This conductor takes one pad of an SFP module's card to the circuit board, round a right angle. It carries 0.5 A or one side of a 100 ohm pair. Modules are swapped under power.

Millimetres: x from the cage's rear, z from its roof.
- Card: 1.0 ±0.1 thick, centred at z 6.25, arriving from the front and ending at x 19.0. Its slot lets either face lie up to 0.60 from the centre. The pad is on the roof side, 0.2 sideways of the conductor's plane.
- Press on it with 0.3 to 1.0 N, and stay 0.1 short of the card's centre, where an opposing contact reaches.
- Room at the card: 1.45 from its centre, up to x 22.9.
- An insulating carrier holds everything behind x 12.0.
- Board: face at z 25.25, plated 0.6 hole at x 3.4, no solder. The pair's other conductor, 0.8 to the side, has its hole at x 2.15.

We use 1.5 million a year.

Phosphor bronze in spring temper, 0.25 thick, both springs and conducts. The whole path is stamped flat as part of a lead frame, so the beam bends edgewise and its stiffness is set by the cut width.

The beam is free for 9.5 from the carrier to its crown at x 21.5, and tapers from 0.7 to about 0.42. That gives about 1.8 N/mm. A centred 1.0 card moves it 0.4, for 0.7 N. The thinnest card, lying on the far wall, still gets 0.35 N; a card on the near wall gets 0.9 N, which is 0.9 x 9.5 / (0.25 x 0.7² / 6) = 420 MPa at the root.

Two 15° bends shift the beam 0.2 sideways onto its pad. The upright run, 0.8 wide, stands at x 2.78, midway between the pair's two holes, so both conductors can run side by side. It swerves to its own hole only near the board, from about z 22.9 on. The tail has a slotted eye 0.74 wide, which closes in the 0.6 hole.

CAD program (CadQuery, mm):

```python
"""Contact B1."""

from math import radians, sin, tan
import cadquery as cq

T = 0.25
BRONZE_R = 0.5                          # inner bend radius in phosphor bronze
HEIGHT = 25.0
PORT_H = 8.95
BOARD = HEIGHT + T                      # face of the circuit board
DECK_Z = T + PORT_H
CARD_Z = DECK_Z - 2.95                  # card of an SFP module that floats in mid-port
NOSE_X = 23.8
PITCH, ROW_SHIFT = 0.8, 0.2             # SFP contacts: the two rows of a slot lie 0.4 apart
BEAM_X = 12.0
CONTACT_T, RUN_W, RUN_R = 0.25, 0.8, 1.3
SWERVE_ZS = (24.0, 22.9)                # neighbours run side by side, and part here for their staggered holes
BEAM_W, BEAM_Z = 0.7, 1.0
TAIL_X, TAIL_PITCH = 2.15, 1.25         # eight staggered rows, for plated holes of 0.6
TAIL = [(RUN_W / 2, -0.7, 0.2), (0.28, -0.45, 0.2), (0.28, 0, 0.3), (0.385, 0.85, 1.5), (0.27, 1.55, 0.4), (0.15, 1.85, 0.3), (0.15, 2.1, 0.1)]
TAIL_EYE = [(0, -0.85, 0.1), (0.18, 0.85, 1.3), (0, 2.3, 0.1), (-0.18, 0.85, 1.3)]
JOG_X, JOG_ANGLE = 15.6, 15
BEAM_INNER = [(BEAM_X, BEAM_Z - BEAM_W / 2), (20.3, 0.6, 0.8), (21.5, 0.03, 0.6), (22.6, 0.62, 0.1)]
BEAM_OUTER = [(BEAM_X, BEAM_Z + BEAM_W / 2), (20.4, 1.02, 1.2), (21.5, 0.48, 0.3), (22.6, 0.87, 0.1)]


def rounded(plane, outline):
    """The closed wire of an outline, whose corners are (u, v) or (u, v, radius)."""
    points, corners = [cq.Vector(*corner[:2], 0) for corner in outline], []
    for i, (point, (_, _, *radius)) in enumerate(zip(points, outline)):
        if radius:
            back, on = ((other - point).normalized() for other in (points[i - 1], points[(i + 1) % len(points)]))
            half, r = back.getAngle(on) / 2, radius[0]
            corners.append([point + back * (r / tan(half)), point + (back + on).normalized() * (r / sin(half) - r), point + on * (r / tan(half))])
        else:
            corners.append([point])
    start = corners[-1][-1]
    wire = cq.Workplane(plane).moveTo(start.x, start.y)
    for corner in corners:
        wire = wire.lineTo(corner[0].x, corner[0].y)
        if len(corner) == 3:
            wire = wire.threePointArc(corner[1], corner[2])
    return wire.close()


def moved(outline, du=0, dv=0, su=1, sv=1):
    """An outline, mirrored by su and sv and then shifted."""
    return [(du + su * u, dv + sv * v, *radius) for u, v, *radius in outline]


def contact_edge(s, beam):
    """One edge of the contact, from the tail's tip to the beam's."""
    swerve = [(u + s * RUN_W / 2, z, 0.5) for u, z in zip((x, run), SWERVE_ZS)]
    knee = (run + s * RUN_W / 2, CARD_Z - BEAM_Z + s * BEAM_W / 2, RUN_R - s * RUN_W / 2)
    return [*moved(TAIL, x, BOARD, su=s)[::-1], *swerve, knee, *moved(beam, dv=CARD_Z, sv=-1)]


def jog_side(d):
    """One side of the strip, at d from its middle; two small bends set the beam over its pad."""
    half, r = radians(JOG_ANGLE) / 2, BRONZE_R + CONTACT_T / 2
    u = JOG_X + (r - d) * tan(half)
    return [(0, d), (u, d, r - d), (u + ROW_SHIFT / tan(2 * half), ROW_SHIFT + d, r + d), (NOSE_X, ROW_SHIFT + d)]


x = TAIL_X + TAIL_PITCH                 # the tail
run = TAIL_X + TAIL_PITCH / 2

blank = rounded("XZ", contact_edge(-1, BEAM_OUTER) + contact_edge(1, BEAM_INNER)[::-1]).extrude(PITCH / 2, both=True)
eye = rounded("XZ", moved(TAIL_EYE, x, BOARD)).extrude(PITCH / 2, both=True)
strip = rounded("XY", jog_side(-CONTACT_T / 2) + jog_side(CONTACT_T / 2)[::-1]).extrude(2 * HEIGHT)

result = blank.cut(eye).intersect(strip)
```
